Please design the holder for a battery car's main switch, fuse and charging socket, under the rear edge of its deck. Build rate is 300 a year.

Datum: deck underside z = 0; the mounting face for the three devices y = 0, looking rearward; x from the car's middle. The deck's edge overhangs to y = 6. M3 threads wait in the deck at (±30, -8).

All three devices centre on z = -13.5:

- rocker switch at x = -15, cut-out 19.2 x 13, snap-in
- charging socket at x = 4, 8 mm thread with flats 7.3 apart, held by a nut
- fuse holder at x = 19, 12.7 hole with a flat 5.5 below its centre, snap-in

The snaps suit a 1.5 mm panel. A thumb presses the switch with up to 20 N. The floor is 47 mm below the deck, and water may drip over the edge.

The snaps ask for a 1.5 mm panel, so the whole bracket is an angle of 1.5 mm DC01 steel: a foot under the deck and a panel hanging from it. It is laser cut, bent once and zinc plated against drips.

It is 72 mm wide, which takes in the deck screws at ±30 mm. The panel hangs 24 mm down, leaving 4 mm of metal under the switch and 23 mm to the floor. A 20 N push at 13.5 mm gives 270 N mm at the bend, or 10 MPa across the full width.

Every opening stays at least 3 mm from the bend, so all are laser cut in the flat sheet and none needs drilling afterwards.

The charging socket's hole is 8.2 mm with flats 7.5 mm apart. Those flats stop the socket turning while its nut is tightened, and the fuse holder's flat does the same against a screwdriver. The free corners are rounded to 3 mm.

CAD program (CadQuery, mm):

```python
"""Switch bracket. z = 0 is the deck's underside, y = 0 the panel's face."""

import cadquery as cq

SHEET, BEND_R = 1.5, 1.5
CLEAR_D = 3.4
SWITCH_X = -15
CHARGE_X = 4
FUSE_X = 19
PANEL_W, PANEL_H, PANEL_FOOT, PANEL_CORNER = 72, 24, 17, 3
PANEL_HOLES = [(-30, -8), (30, -8)]
SWITCH_CUT = (19.2, 13)
SWITCH_Z = -13.5
FUSE_CUT = 12.7
FUSE_FLAT = 5.5
CHARGE_NECK = 8
CHARGE_FLATS = 7.3
CHARGE_PLAY = 0.2


def flatted(diameter, above, below):
    """A circle with flats at these distances from its middle."""
    return (
        cq.Sketch()
        .circle(diameter / 2)
        .push([(0, (above - below) / 2)])
        .rect(2 * diameter, above + below, mode="i")
        .reset()
    )


outer, half = BEND_R + SHEET, (CHARGE_FLATS + CHARGE_PLAY) / 2
fuse_hole = flatted(FUSE_CUT, FUSE_CUT, FUSE_FLAT)  # D-hole of a 5 x 20 fuse holder
charge_hole = flatted(CHARGE_NECK + CHARGE_PLAY, half, half)  # M8 barrel socket with two flats

bracket = (
    cq.Workplane("YZ")
    .moveTo(0, -PANEL_H)
    .lineTo(0, -outer)
    .tangentArcPoint((-outer, 0), relative=False)
    .lineTo(-PANEL_FOOT, 0)
    .lineTo(-PANEL_FOOT, -SHEET)
    .lineTo(-outer, -SHEET)
    .tangentArcPoint((-SHEET, -outer), relative=False)
    .lineTo(-SHEET, -PANEL_H)
    .close()
    .extrude(PANEL_W / 2, both=True)
    .edges("(|Z and <Y) or (|Y and <Z)")
    .fillet(PANEL_CORNER)
)
bracket = bracket.cut(cq.Workplane("XY").pushPoints(PANEL_HOLES).circle(CLEAR_D / 2).extrude(-SHEET))
# panel cut-out of a 21 x 15 rocker switch
bracket = bracket.cut(cq.Workplane("XZ").center(SWITCH_X, SWITCH_Z).rect(*SWITCH_CUT).extrude(SHEET))
for x, hole in ((FUSE_X, fuse_hole), (CHARGE_X, charge_hole)):
    bracket = bracket.cut(cq.Workplane("XZ", origin=(x, 0, SWITCH_Z)).placeSketch(hole).extrude(SHEET))

result = bracket
```
